The video antenna of a quadcopter stands at the tail, leaning back clear of the frame. Design its holder. Datum: midway between two standoffs, on the lower plate's upper face; y points aft.

- The standoffs are hexagonal, 5.5 mm across flats and 20 mm long, at x = ±11, with flats facing fore and aft. Plates close both their ends.
- The antenna has a stem 4 mm in diameter and 9 mm long under a head 13 mm across. The stem's foot is at y = 6.5, z = 6.5, leaning 22° back. The cable leaves at the foot.
- The antenna must come out for replacement with a screwdriver; a 2.2 x 9.5 mm tapping screw is in stock.
- The holder must not rattle or turn.
- The video transmitter ends at y = -4.25.
- Outdoor use, 300 a year.

With plates above and below, the two standoffs can carry the holder without screws of its own. Two hexagonal sleeves slip over them. They are 8 mm across flats, which leaves 0.25 mm to the transmitter.

The sleeves' bore is 5.8 mm, which leaves 0.3 mm for the print's tolerance. Six small tapered ribs in each sleeve bite 0.12 mm into the standoff's space and take up the play. The sleeves are 20.08 mm long, so the plates pinch them slightly.

A 4 mm thick bridge joins the sleeves and carries a socket leaning back 22°. Its bore is 4.1 mm for the 4 mm stem. A 1.5 mm slit runs through socket and bridge, leaving 3 mm of bridge joined at the front. The tapping screw draws the slit together on the stem.

PA12 powder printing makes the leaning socket and the ribs in one piece, without tooling or supports.

CAD program (CadQuery, mm):

```python
"""Video antenna holder. Ribbed sleeves, pressed on the rear standoffs and pinched between the plates, and a slit socket that leans back and clamps the stem."""

import math

import cadquery as cq

PLATE_T = 2.5
ARM_T = 6
SKID_H = 5
STANDOFF_L = 20
ARM_Z = SKID_H
DECK_Z = ARM_Z + ARM_T
BAY_Z = DECK_Z + PLATE_T
REAR_POST = (11, 69)
STANDOFF_FLATS = 5.5  # standard M3 hexagon standoff
HEX_POCKET = 5.8  # across flats: keeps an M3 nut or standoff from turning
VIDEO_AT = (75.5, 20)  # y, z of the stem's foot; like REAR_POST, from the craft's centre and the ground, while the part is drawn from the brief's datum
VIDEO_LEAN = 22
VIDEO_STEM = (4, 9)
VIDEO_SLIT = 1.5
SLEEVE_FLATS = 8
SLEEVE_PINCH = 0.04  # at each end
CRUSH_RIB = (0.6, 5, 0.12)  # radius, length, and how far it stands into the standoff
VIDEO_SCREW = (3.25, 4.6, 5.5)  # seat of the clamp screw, from the stem's foot


def pair(x, y):
    return [(x, y), (-x, y)]


def across_corners(flats):
    """A hexagon's size over its corners, from its size across flats."""
    return flats / math.cos(math.radians(30))


def video_place(body):
    """Lean a body drawn at the stem's foot, and put it in its place."""
    return body.rotate((0, 0, 0), (1, 0, 0), -VIDEO_LEAN).translate(
        (0, VIDEO_AT[0] - REAR_POST[1], VIDEO_AT[1] - BAY_Z)
    )


seat, aft, high = VIDEO_SCREW
rib_r, rib_l, bite = CRUSH_RIB
posts = pair(REAR_POST[0], 0)

sleeves = (
    cq.Workplane(origin=(0, 0, -SLEEVE_PINCH))
    .pushPoints(posts)
    .polygon(6, across_corners(SLEEVE_FLATS))
    .extrude(STANDOFF_L + 2 * SLEEVE_PINCH)
    .edges("|Z")
    .fillet(1.2)
)
bridge = (
    cq.Workplane(origin=(0, 0, 8))
    .polyline(
        [
            (REAR_POST[0], -2),
            (REAR_POST[0] + 1, 3),
            (3, 10),
            (-3, 10),
            (-REAR_POST[0] - 1, 3),
            (-REAR_POST[0], -2),
        ]
    )
    .close()
    .extrude(4)
    .edges("|Z and >Y")
    .fillet(2)
)
clamp = (
    cq.Workplane(origin=(0, aft - 1.5, high))
    .box(2 * (seat + 3), 9, 6.4)
    .edges("|X")
    .fillet(2)
)
socket = cq.Workplane().circle(4.2).extrude(VIDEO_STEM[1]).union(clamp)

stem = cq.Workplane().cylinder(30, VIDEO_STEM[0] / 2 + 0.05)
pilot = cq.Workplane("YZ", origin=(0, aft, high)).cylinder(20, 0.85)
clearance = cq.Workplane("YZ", origin=(0, aft, high)).circle(1.25).extrude(10)
head = cq.Workplane("YZ", origin=(seat, aft, high)).circle(2.3).extrude(10)
slit = cq.Workplane(origin=(0, 1, 0)).box(VIDEO_SLIT, 30, 50, centered=(True, False, True))
pockets = (
    cq.Workplane(origin=(0, 0, -1))
    .pushPoints(posts)
    .polygon(6, across_corners(HEX_POCKET))
    .extrude(STANDOFF_L + 2)
)

holder = (
    sleeves.union(bridge)
    .union(video_place(socket))
    .cut(video_place(stem))
    .cut(video_place(pilot))
    .cut(video_place(clearance))
    .cut(video_place(head))
    .cut(slit)
    .cut(pockets)
)

# three ribs near each end, tapered so that thumbs can press them on
tip_r = rib_r - rib_l / 2 * math.tan(math.radians(7))
rib = (
    cq.Workplane("XZ")
    .polyline([(0, -rib_l / 2), (tip_r, -rib_l / 2), (rib_r, 0), (tip_r, rib_l / 2), (0, rib_l / 2)])
    .close()
    .revolve(360, (0, 0, 0), (0, 1, 0))
    .val()
)
for z in (rib_l, STANDOFF_L - rib_l):
    for x, y in posts:
        ribs = (
            cq.Workplane(origin=(x, y, z))
            .polarArray(STANDOFF_FLATS / 2 - bite + rib_r, 90, 360, 3)
            .eachpoint(lambda loc: rib.moved(loc), useLocalCoordinates=True)
        )
        holder = holder.union(ribs)

result = holder
```
